A robot's elbow reducer has to turn the forearm's shell. Please design what goes between. All distances run from the reducer's output face toward the forearm; angles start at the dowel.

- Output: 62 mm across, with twelve M4 threads on a 50 mm circle from 15°, and on the same circle at 0° a 4.04 mm hole, 5 mm deep, for a 4 mm dowel that is pressed into the new part. The reducer's fixed case begins 6.5 mm behind this face. Inside the output, a 26.9 mm bore is free for 5.5 mm behind the face; there the reducer's turning input begins.
- Shell: seat at 7 mm, bore 76.04 mm, twelve M3 threads on an 84 mm circle from 15°. Its mouth is 95.4 mm wide. A lamp's lead crosses that circle at 180°.
- A cable tube, 17.6 mm inside, is pressed into the centre on a foot of 18.74 mm.

Peak torque 120 N m, reversing. 120 a year.

Torque passes by friction, so the screws must be tight: twelve M4 of class 12.9 at 6 kN give 12 × 6,000 × 0.15 × 0.025 = 270 N m. Each head, whose bearing face may be only 6.53 mm across, then presses on 17.6 mm² with about 340 MPa. That is above the yield of 6061, so the hub is 7075-T6, turned from bar.

A recess of 62.04 mm, 4 mm deep, centres the output. The floor under the screw heads is 10 mm thick and reamed for the dowel.

On the forearm's side, a 76 mm spigot, 3 mm long, centres the shell. A flange of 95 mm, 7 mm thick, takes the twelve M3, and a thirteenth hole lets the lamp's lead through.

In the middle a 26 mm neck rises into the output's free bore. It makes the cable tube's seat 13.4 mm long, ending on a small lip.

CAD program (CadQuery, mm):

```python
"""Elbow hub."""

import cadquery as cq

CLEAR = {3: 3.4, 4: 4.5}  # ISO 273, medium
LEAD_IN = 0.4
SLIP = 0.04  # play on the diameter at a register
CABLE_TUBE_WALL, TUBE_LIP = 0.7, 0.6  # a power plug passes the narrowest cable tube; its foot stops on a lip
TUBE_STEP = 0.3

# The elbow's sizes
seam = 13
flange, pcd, n, m, body = 95, 84, 12, 3, 76
out, out_d, out_pcd, out_n, out_m, stub = 19, 62, 50, 12, 4, 26
tube = 19

HUB_FACE = -2 * seam - 3
LAMP_LEAD = [(-pcd / 2, 0)]
output_top = -15


def disc(d, z):
    return cq.Workplane("XY", origin=(0, 0, z)).circle(d / 2)


def make_elbow_hub():
    """Joins the elbow's output to the forearm's shell, in the seat that a reducer would take. The output's face is at z = -19, and the forearm lies toward -z."""
    seat = -2 * seam
    spigot = disc(body, HUB_FACE).extrude(seat - HUB_FACE).faces("<Z").edges().chamfer(LEAD_IN)
    plate = disc(flange, seat).extrude(-out - seat).edges("%CIRCLE").chamfer(0.3)

    # The recess for the reducer's output. It leaves a neck round the cable tube, which reaches into the output's bore.
    rim = (
        disc(out_d + 10, -out)
        .circle((out_d + SLIP) / 2)
        .extrude(output_top + out)
        .faces(">Z")
        .edges()
        .chamfer(LEAD_IN)
    )
    neck = disc(stub, -out).extrude(output_top + out)
    hub = spigot.union(plate).union(rim).union(neck)

    # The cable tube's seat, through the whole thickness
    hub = (
        hub.copyWorkplane(cq.Workplane("XY", origin=(0, 0, output_top)))
        .cboreHole(tube - 2 * CABLE_TUBE_WALL, tube - TUBE_STEP, output_top - HUB_FACE - TUBE_LIP)
    )
    hub = hub.faces(">Z").edges(cq.selectors.RadiusNthSelector(0)).chamfer(0.3)
    hub = hub.faces("<Z").edges(cq.selectors.RadiusNthSelector(0)).chamfer(0.3)

    # For the screws, and for the dowel that clocks the output
    hub = (
        hub.copyWorkplane(cq.Workplane("XY"))
        .polarArray(out_pcd / 2, 180 / out_n, 360, out_n)
        .hole(CLEAR[out_m])
        .pushPoints([(out_pcd / 2, 0)])
        .hole(out_m)
    )

    return (
        hub.copyWorkplane(cq.Workplane("XY"))
        .polarArray(pcd / 2, 180 / n, 360, n)
        .hole(CLEAR[m])
        .pushPoints(LAMP_LEAD)
        .hole(CLEAR[m])
    )


result = make_elbow_hub()
```
